This small pinion joins two stages of a servo's gear train. Heights count from its lower face, in mm.

A wheel 0.3 thick is pressed on at the bottom. Its hole is a nine-tooth outline, module 0.3, 25 degree pressure angle, shift +0.3, thinned by 0.016 and cut off at 2.70 diameter. The pinion drives a 21-tooth wheel, shift -0.3, lying between 0.45 and 0.75 at 4.5 centres.

Everything turns on a fixed, greased pin of 1.193. The next gear on that pin starts at 0.9 and turns at another speed.

Expect 0.014 N m at a stall and up to 18,000 rpm. We can't grind or hone bores under 3, and hardened sizes scatter by 0.02 either way. Quantity: 12,000 a year.

Nine teeth fill the 4.5 mm centres, and I run them the full length, so one hobbing pass makes both gear and key. Over the bottom 0.3 mm they are turned down to 2.71 mm. There they enter the wheel's hole 0.01 mm tight, and the step above stops the wheel. The drawn sizes alone don't secure that fit: hub and hole each scatter by 0.02 mm in hardening, so a random pair may be 0.03 mm loose or 0.05 mm tight, and the tightest can close the bore onto the pin. So after hardening I have every hub and hole gauged on diameter and tooth thickness, and paired 0.005 to 0.01 mm tight. That means measuring 12,000 pinions a year and as many wheels; any without a partner wait for the next batch.

The pinion is turned from 42CrMo4, hobbed and hardened. Its bore is reamed to 1.22 mm beforehand. Hardening may take 0.02 mm and the wheel's press about 0.005 mm, which leaves 1.195 mm in the worst case, still free on the pin. The usual clearance, 0.022 mm under the wheel and 0.027 mm above it, costs some play.

The bore leaves 0.45 mm of steel under the tooth roots. At the top a nose, 2.0 mm across and 0.05 mm high, rubs on the next gear and keeps the teeth off it. Overall length is 0.9 mm.

The model, in build123d:

```python
"""Fine pinion."""

from collections import namedtuple
from itertools import accumulate
from math import acos, cos, pi, radians, sin, tan
from build123d import *

MODULE, PRESSURE_ANGLE, DEDENDUM, SHIFT = 0.3, 25, 1.25, 0.3
Gear = namedtuple("Gear", "teeth shift outside backlash")  # the quick stages get the most backlash, since little of it reaches the output
PINION = Gear(9, SHIFT, 3.4, 0.01)
FINE_WHEEL = Gear(21, -SHIFT, 6.7, 0.025)
FINE_FACE = 0.3
FIFTH_FACE = 0.5
SIXTH_FACE = 1.1
WHEEL_GAP = 0.15
GEAR_1_Z = -1.0
NOSE_D, NOSE_H, GEAR_CHAMFER = 2.0, 0.05, 0.05  # the pinion runs on its nose against the next gear
HUB_PRESS = 0.01  # on the diameter; hardened hubs and holes are gauged, and paired 0.005 to 0.01 tight on diameter and tooth thickness
PLAY = 0.03
GEAR_BORE = 1.22


def pitch_d(gear):
    return MODULE * gear.teeth


GEAR_2_Z, GEAR_3_Z, GEAR_4_Z, GEAR_5_Z, GEAR_6_Z, OUTPUT_WHEEL_Z = (
    GEAR_1_Z + rise for rise in accumulate(face + WHEEL_GAP for face in [FINE_FACE] * 4 + [FIFTH_FACE, SIXTH_FACE]))
Cluster = namedtuple("Cluster", "wheel face pinion length")
FINE_GEAR = Cluster(FINE_WHEEL, FINE_FACE, PINION, GEAR_4_Z - GEAR_2_Z)  # the pinion is as long as two wheel faces and two gaps


def polar(radius, angle):
    return radius * cos(angle), radius * sin(angle)


def toothed(gear, driven=False):
    """Involute outline with rounded roots. A pinion has a tooth on +X, a driven wheel a gap on -X."""
    alpha, pitch = radians(PRESSURE_ANGLE), 2 * pi / gear.teeth
    base, tip = pitch_d(gear) / 2 * cos(alpha), gear.outside / 2
    root = MODULE * (gear.teeth / 2 - DEDENDUM + gear.shift)
    half = (pi / 2 + 2 * gear.shift * tan(alpha) - gear.backlash / MODULE) / gear.teeth + tan(alpha) - alpha
    radii = [base + (tip - base) * (k / 4) ** 2 for k in range(5)]
    flank = [(r, half - tan(acos(base / r)) + acos(base / r)) for r in radii]
    foot, land = flank[0][1], flank[-1][1]
    first = pi + pitch / 2 if driven else 0
    with BuildSketch() as outline:
        with BuildLine():
            for a in (first + k * pitch for k in range(gear.teeth)):
                for side in (-1, 1):
                    Spline(*[polar(r, a + side * t) for r, t in flank])
                ThreePointArc(polar(tip, a - land), polar(tip, a), polar(tip, a + land))
                ThreePointArc(polar(base, a + foot), polar(root, a + pitch / 2), polar(base, a + pitch - foot))
        make_face()
    return outline.sketch


cluster = FINE_GEAR

bore, hub, tip = GEAR_BORE / 2, (pitch_d(cluster.pinion) + HUB_PRESS) / 2, cluster.pinion.outside / 2
top, edge = cluster.length, GEAR_CHAMFER
with BuildPart() as pinion:
    with BuildSketch(Plane.XZ):
        Polygon((bore, 0), (hub - edge, 0), (hub, edge), (hub, cluster.face), (tip, cluster.face), (tip, top - NOSE_H),
                (NOSE_D / 2, top - NOSE_H), (NOSE_D / 2, top), (bore + edge, top), (bore, top - edge), align=None)
    revolve(axis=Axis.Z)
    extrude(toothed(cluster.pinion._replace(outside=cluster.pinion.outside + PLAY)), amount=top, mode=Mode.INTERSECT)

result = pinion.part
```
